Inside a wing panel of constant section, the upper and lower skins must be held apart just ahead of the main spar tube. The tube carries the bending; this part supports the skins and squares up the ribs.

Take y along the span and z upward. Six ribs, each 4 thick, have their middles at y 148, 252, 356, 444, 553 and 662. Each has a slot 4.25 wide, open at the bottom and ending at z 584, centred 103 behind the leading edge. The skins' inner faces are at z 563.5 and 620.7 there. The spar tube's nearest side is 109 behind the leading edge.

In a 3.5 g pull-up the air load on the skin is 1.4 kPa, and this part supports a strip about 75 wide. The wing stands in sun and damp. There are two panels per aircraft, so 80 parts a year.

The load is small: 1.4 kPa on 75 x 518 mm is about 55 N, or 0.03 MPa on a glued edge 4 mm wide. What counts is a straight edge to bond to and low mass, so I choose 4 mm birch plywood, cut on the laser.

The section is constant, which makes the web a plain strip, 518 long and 57 high. It starts and ends flush with the outer faces of the end ribs.

The ribs' slots are open below and end at z 584. I cut matching notches in the web from its top edge down to the same height, 4.25 wide. Ribs and web then lap like an egg crate, and the ribs drop on from above. About 20 mm of web runs on unbroken under each notch. At 4 mm thick it also stays 4 mm clear of the spar tube.

The model, in CadQuery:

```python
"""Inner wing front web. A spar web. Its x and y are the panel's y and z."""

import cadquery as cq

BOND = 0.1  # glue line
PLY = 4
TAB_PLAY = 0.25
SKIN = 1.4
ROOT_FOIL = (((0, 582), (-2, 606), (-62, 643), (-180, 621.4), (-282, 593.8)), ((0, 582), (-1, 566), (-45, 553), (-170, 566), (-279, 568.1)))
BLADE_Z = 580
BOOM_Y = 670
PYLON_WIDTH = 12
SPAR_X = -128
INNER_TIP = BOOM_Y - PYLON_WIDTH / 2
FRONT_WEB = SPAR_X + 25
RIBS = (148, 252, 356, 444, 553, 662)  # y of each rib's middle
LAP_HEIGHT = BLADE_Z + 4


def solve(function, low, high):
    """Where a function that changes its sign once between low and high is zero."""
    rising = function(high) > function(low)
    for _ in range(22):
        middle = (low + high) / 2
        low, high = (low, middle) if (function(middle) > 0) == rising else (middle, high)
    return middle


def bezier(points, t):
    while len(points) > 1:
        points = [a + (b - a) * t for a, b in zip(points, points[1:])]
    return points[0]


def foil_point(t, upper, wall):
    """A point of one face of the panel's section, a wall's thickness under the outside: t runs from the nose (0) back (1)."""
    controls = [cq.Vector(*p) for p in ROOT_FOIL[not upper]]
    along = bezier([b - a for a, b in zip(controls, controls[1:])], t).normalized()
    normal = cq.Vector(-along.y, along.x) * (1 if upper else -1)
    return bezier(controls, t) + normal * wall


def foil_height(x, upper, wall):
    t = solve(lambda t: foil_point(t, upper, wall).x - x, 0, 1)
    return foil_point(t, upper, wall).y


start, end = RIBS[0] - PLY / 2, INNER_TIP
sides = (FRONT_WEB - PLY / 2, FRONT_WEB + PLY / 2)
top = min(foil_height(x, True, SKIN + BOND) for x in sides)
bottom = max(foil_height(x, False, SKIN + BOND) for x in sides)

rib_slots = (
    cq.Workplane("XY")
    .pushPoints([(y, LAP_HEIGHT + 50) for y in RIBS])
    .rect(PLY + TAB_PLAY, 100)
    .extrude(PLY, both=True)
)
result = (
    cq.Workplane("XY")
    .box(end - start, top - bottom, PLY, centered=(False, False, True))
    .translate((start, bottom, 0))
    .cut(rib_slots)
)
```
